Joins a robot arm's cast base to the top of its pedestal column.
- Below: a steel tube, 101.6 mm outside and 95.2 inside, on the same axis.
- Above: a flat flange 150 mm across and 12 mm thick, with four 9 mm holes on a circle of 132 mm, at 45° to the front. M8 × 25 screws come from above; there's no access for nuts.
- Four leads and a plug 21 × 10.2 × 5.2 mm pass up the middle.
- Other cables run past outside, from a radius of 77 mm.
- Overturning moment: 140 N m lasting and 229 N m at peak, in any direction.
- Yearly need: 120.

The screws can only be driven from above, so this plate has to be the nut. It is laser-cut from 12.7 mm S235, which takes nearly all of the 13 mm that an M8 × 25 screw has left below the flange. The moment pulls hardest along a diagonal, where only two screws bear it: at its peak with about 229 / (2 × 0.066) = 1730 N each way, still little for M8.

The disc is 150 mm across, matching the flange and staying inside the outer cables. Its 80 mm bore lets plug and leads through and still leaves a land across the tube's whole end. The threaded holes begin 11 mm outside the tube, which leaves room for a weld all round. S235 suits that weld; the powder coat follows it.

The part in CadQuery (millimetres):

```python
"""Column head."""

import cadquery as cq

PLATE_T = 12.7
COLUMN_BORE = 40
BASE_FLANGE = (75, 12)
BASE_BOLTS = 66

plate = (
    cq.Workplane("XY")
    .circle(BASE_FLANGE[0])
    .circle(COLUMN_BORE)
    .extrude(PLATE_T)
    .faces(">Z")
    .workplane(origin=(0, 0, PLATE_T))
    .polarArray(BASE_BOLTS, 45, 360, 4)
    .hole(8)
)

result = plate
```
